Hull half of a hand-tightened arm joint on a drone. Datum: the face where the arm's flange seats, depths in mm into the hull; angles from the top, anticlockwise as seen from outside.

It is fixed in a tube of 41.275 outside and 39.475 inside that ends at depth 12, and must stand at a true angle in it. The tube has a 3.03 mm hole at the bottom, at depth 52, for a 3 mm dowel. A collar with M45 × 1.5 thread needs 7.5 of engagement. The arm's spigot is 35.95 across and 45 long, stepped to 37.95 over the first 9, with a 1.5 mm O-ring at 36 standing 36.7 across. Pins of 3 mm at depth 6.5 reach radius 21: one at 0° keeps the arm upright, one at 150°. Arms of the other rotation have theirs at 120° and must not enter. An electrical insert, 35.9 across, sits between 47 and 57; a 3.1 mm groove along its underside takes the inner end of the same dowel.

Bending: 13.1 N m. Rain. 400 a year.

This is a round piece with close bores and a thread, so it is turned from 6061-T6, slotted and anodised.

A 39.3 mm shank is bonded into the tube, and the threaded head, 12 mm long, stops against the tube's end. A dowel hole through the wall at the bottom, at depth 52, clocks it while the adhesive cures.

The 36 mm bore gives the spigot 0.05 mm of play. Its length turns 13.1 N m into a couple of roughly 13.1 / 0.045 = 290 N. A 33 mm lip at the inner end stops the insert.

The mouth is 38 mm wide for 10 mm, deeper than the 9 mm pin slots, so the O-ring passes them without touching their edges. The top slot is 3.1 mm wide and alone sets the angle. The one at 150° is 3.6 mm, so it never fights the first. A pin at 120° meets solid metal.

The model, in FreeCAD:

```python
"""Anticlockwise socket. The arm's flange seats at z = 0, depths into the hull run toward -z, and +y is the top."""

import FreeCAD as App
import Part
from FreeCAD import Vector

DOWEL_SEAT = 2.97
THREAD_D = 45
THREAD_L = 12
SOCKET_L, SOCKET_SHANK, SOCKET_BORE, SOCKET_LIP, SOCKET_LIP_L = 59, 39.3, 36, 33, 2
MOUTH_D = 38
MOUTH_L = 10
KEY_SLOT = 3.1
KEY_SLOT_L = 9
CODE_ANGLE, CODE_SLOT = {-1: 120, 1: 150}, 3.6  # a second pin, so far round from the key, fits only the sockets of the arm's own sense of rotation
SOCKET_PIN = (-52, 20.6)
LEAD_IN, EDGE = 0.6, 0.3


def revolved(profile):
    """A turned solid from its corners, each as diameter and z."""
    points = [Vector(d / 2, 0, z) for d, z in profile]
    section = Part.Face(Part.makePolygon(points + points[:1]))
    return section.revolve(Vector(0, 0, 0), Vector(0, 0, 1), 360)


def slot(angle, wide):
    """A round-ended slot down from the mouth, so far round from +y, running out from the axis."""
    r = wide / 2
    a, b = Vector(-r, 0, KEY_SLOT_L), Vector(-r, 0, r - KEY_SLOT_L)
    c, d = Vector(r, 0, r - KEY_SLOT_L), Vector(r, 0, KEY_SLOT_L)
    outline = Part.Wire([
        Part.LineSegment(a, b).toShape(),
        Part.Arc(b, Vector(0, 0, -KEY_SLOT_L), c).toShape(),
        Part.LineSegment(c, d).toShape(),
        Part.LineSegment(d, a).toShape(),
    ])
    cutter = Part.Face(outline).extrude(Vector(0, THREAD_D, 0))
    return cutter.rotated(Vector(0, 0, 0), Vector(0, 0, 1), angle)


sense = 1

lip = SOCKET_LIP_L - SOCKET_L
socket = revolved([(SOCKET_LIP, -SOCKET_L), (SOCKET_SHANK - 2 * LEAD_IN, -SOCKET_L), (SOCKET_SHANK, LEAD_IN - SOCKET_L), (SOCKET_SHANK, -THREAD_L),
                   (THREAD_D - 2, -THREAD_L), (THREAD_D, 1 - THREAD_L), (THREAD_D, -1), (THREAD_D - 2, 0),
                   (MOUTH_D + 2 * EDGE, 0), (MOUTH_D, -EDGE), (MOUTH_D, -MOUTH_L), (SOCKET_BORE, -THREAD_L), (SOCKET_BORE, lip), (SOCKET_LIP, lip)])
for angle, wide in ((0, KEY_SLOT), (CODE_ANGLE[sense], CODE_SLOT)):
    socket = socket.cut(slot(angle, wide))
socket = socket.cut(Part.makeCylinder(DOWEL_SEAT / 2, 4, Vector(0, -SOCKET_SHANK / 2, SOCKET_PIN[0]), Vector(0, 1, 0)))

result = socket
Part.show(result)
```
